Wanted: the piece that joins two folding blades to a drone's motor, 600 a year.

- Motor: a flat top 50 mm across with M3 threads at (±4.5, ±15) mm from the axis. A shaft head 12.96 mm across stands 1.5 mm proud and centres the piece.
- Blades: each root is 28 mm wide and 8 mm thick, with a 10 mm eye. The pivots lie 23 mm either side of the axis. Each blade must swing at least 80° both ways and then meet a stop.
- With each root go a disc spring, working in 0.9 mm, and two 0.5 mm washers.
- A 3 mm strap, 22 mm wide, closes the stack from above, with 5.5 mm holes over the pivots.
- At 6,200 rpm each blade pulls outward with about 2 kN. Lift is 100 N a rotor, torque 3.2 N m.
- Outdoors, wet.

Each blade's 2 kN decides the layout. A pivot held only at its foot would take all of that in bending, so each boss is held at both ends: by the hub's 4 mm plate below and the strap above.

Bosses and central pillar all rise 9.9 mm above the plate, the height of spring, washers and root together. The strap therefore screws down solid on metal, and the disc spring alone sets the friction on the blades. The bosses are 9.8 mm across, 0.2 mm less than the eye, and are threaded M5, which leaves 2.4 mm of wall. The blade bears on its boss with 2,000 N / (9.8 × 8 mm²), about 26 MPa.

The pillar is 17 × 22 mm. Its corners meet the blades' necks at about 92° of swing, so it needs no separate stops. A 13 mm bore fits the shaft's head and centres the hub. Milling all this in one piece of 6061-T6 keeps the pivots true to that bore.

The model, in CadQuery:

```python
"""Prop hub. The blades swing on its two bosses until their necks meet its pillar; the strap is screwed down solid on all three."""

import cadquery as cq

CLEAR = {3: 3.4, 4: 4.5, 5: 5.5, 6: 6.4}
LEAD_IN = 0.4
SHAFT_HEAD_D = 13
BLADE_PIVOT_X = 23
BLADE_ROOT_T = 8
HUB_T, HUB_W, HUB_PILLAR_L, HUB_BOSS_D, HUB_LUG_R, HUB_BLEND_R = 4, 22, 17, 10, 4, 3.5
HUB_SCREWS = [(x, y) for x in (-4.5, 4.5) for y in (-15, 15)]
WASHER_T = 0.5
BLADE_PLAY = 0.2
DISC_GAP = 0.9
HUB_GAP = DISC_GAP + BLADE_ROOT_T + 2 * WASHER_T
UP = (True, True, False)

BLADE_PIVOTS = [(BLADE_PIVOT_X, 0), (-BLADE_PIVOT_X, 0)]


def hub_plate():
    lugs = (
        cq.Workplane("XY")
        .box(2 * (HUB_SCREWS[-1][0] + HUB_LUG_R), 2 * (HUB_SCREWS[-1][1] + HUB_LUG_R), HUB_T, centered=UP)
        .edges("|Z")
        .fillet(HUB_LUG_R - 0.5)
    )
    return (
        cq.Workplane("XY")
        .slot2D(2 * BLADE_PIVOT_X + HUB_W, HUB_W)
        .extrude(HUB_T)
        .union(lugs)
        .edges("|Z")
        .filter(lambda e: abs(e.Center().x) < BLADE_PIVOT_X - 1 and abs(e.Center().y) < HUB_W / 2 + 0.1)
        .fillet(HUB_BLEND_R)
    )


pillar = cq.Workplane("XY").box(HUB_PILLAR_L, HUB_W, HUB_T + HUB_GAP, centered=UP)
bosses = (
    cq.Workplane("XY")
    .pushPoints(BLADE_PIVOTS)
    .circle((HUB_BOSS_D - BLADE_PLAY) / 2)
    .extrude(HUB_T + HUB_GAP)
)

hub = (
    hub_plate()
    .union(pillar)
    .union(bosses)
    .copyWorkplane(cq.Workplane("XY", origin=(0, 0, HUB_T + HUB_GAP)))
    .pushPoints(BLADE_PIVOTS)
    .hole(5)
    .pushPoints(HUB_SCREWS)
    .hole(CLEAR[3])
    .pushPoints([(0, 0)])
    .hole(SHAFT_HEAD_D)
    .faces("<Z")
    .edges("%CIRCLE")
    .edges(cq.selectors.NearestToPointSelector((0, 0, 0)))
    .chamfer(LEAD_IN)
)

result = hub
```
